Storm wind tries to lift our outdoor cabinet off its plinth, with up to 1.5 kN at each of four hold-down bolts. We need a piece that carries this lift from the bolt's nut plate into the plinth.

The plinth's side is a channel of 2.5 mm steel, open inward, 100 mm high with 55 mm flanges and an inner bend radius of 2.5. Measured from the web's outer face and the ground, the bolt is 30 mm in. Its nut plate, 45 across × 70 along × 10, lies under the top flange. A ground-anchor plate of the same size lies on the lower flange, 74 mm further along. One piece goes on each side of every nut plate, 37 mm from the bolt; the inner one thus stands between the two plates. The plinth is a weldment and stands in the wet. 4000 a year.

Left alone, the top flange would bend about its fold: 1.5 kN at 25 mm, on 70 mm of 2.5 mm sheet, gives about 510 MPa. An upright plate across the channel takes that bending away.

I make it 52.5 × 95 mm, so it fills the channel from web to flange edge and from flange to flange, and can be welded on three sides. It is 4 mm of S235, which just fills the space between nut plate and anchor plate, so the inner piece is welded to both. Even one plate alone sees only 1500 / (4 × 95) = 4 MPa of shear.

The two corners at the web are cut off by 5 mm to clear the channel's inner bends. With both corners alike, the piece fits either way up and in all eight places. It is a flat laser-cut blank without holes, and is coated together with the welded plinth.

CAD program (FreeCAD, mm):

```python
"""Plinth gusset. One on each side of a nut plate; with the web they lead the wind's lift down to the anchor plate"""

import FreeCAD as App
import Part
from FreeCAD import Vector

PLINTH_H, PLINTH_T, PLINTH_FLANGE = 100, 2.5, 55
GUSSET_T = 4

u0, u1 = PLINTH_T, PLINTH_FLANGE
v0, v1 = PLINTH_T, PLINTH_H - PLINTH_T
chamfer = 2 * PLINTH_T
y = -GUSSET_T / 2

outline = Part.makePolygon([
    Vector(u0 + chamfer, y, v0),
    Vector(u1, y, v0),
    Vector(u1, y, v1),
    Vector(u0 + chamfer, y, v1),
    Vector(u0, y, v1 - chamfer),
    Vector(u0, y, v0 + chamfer),
    Vector(u0 + chamfer, y, v0),
])
gusset = Part.Face(outline).extrude(Vector(0, GUSSET_T, 0))

result = gusset
Part.show(result)
```
